Four of these hold the upper half of a mobile robot above its base plate. Each stands on the plate, which is 4 mm thick and has a 6.6 mm hole on the pillar's axis. Its top face lies 172 mm above the plate.

On that top face rests a 3 mm plastic cover with an 11 mm hole. Inside the hole stands the foot of a metal spacer, 10.4 mm across with a 6.6 mm bore. Spacer and deck above make a stack of 36 mm to be clamped down onto the pillar.

Each pillar takes up to 250 N downward and 15 N sideways at its top. The inside of the robot is dry. We need 1,200 a year.

The job is a fixed distance with a clamped joint at each end, so a plain round bar will do: 6061-T6, sawn to 172 mm and tapped M6 at both ends. Nothing needs turning.

The cover sets the diameter. A 16 mm bar leaves a ledge of (16 − 11) / 2 = 2.5 mm all round under the cover's hole, while the spacer stands on metal in the middle. Strength follows easily: 15 N × 172 mm = 2.6 N m at the foot, and with the tapped hole the section bears that at 6.5 MPa.

The threads are 17 mm deep. An M6x50 from above passes the 36 mm stack and reaches 14 mm in; an M6x16 from below reaches 12 mm. Both ends are alike, so the pillar cannot be fitted upside down.

CAD program (CadQuery, mm):

```python
"""Pillar."""

import cadquery as cq

PITCH = {3: 0.5, 4: 0.7, 5: 0.8, 6: 1.0, 8: 1.25, 22: 1.0}
cover_t = 3
deck_t = 4
slot_z = 257
plate_z = 78
plate_top = plate_z + deck_t
rod_d = 16


def tapped(body, m, face, depth):
    """Blind threads, drilled three pitches deeper."""
    body = body.faces(face).workplane(origin=(0, 0, 0)).hole(m, depth)
    return body.faces(face).workplane(origin=(0, 0, 0)).hole(m - PITCH[m], depth + 3 * PITCH[m])


thread_depth = 17
length = slot_z - cover_t - plate_top
m = 6
d = rod_d

bar = cq.Workplane("XY").circle(d / 2).extrude(length)
bar = tapped(bar, m, "<Z", thread_depth)
bar = tapped(bar, m, ">Z", thread_depth)

result = bar
```
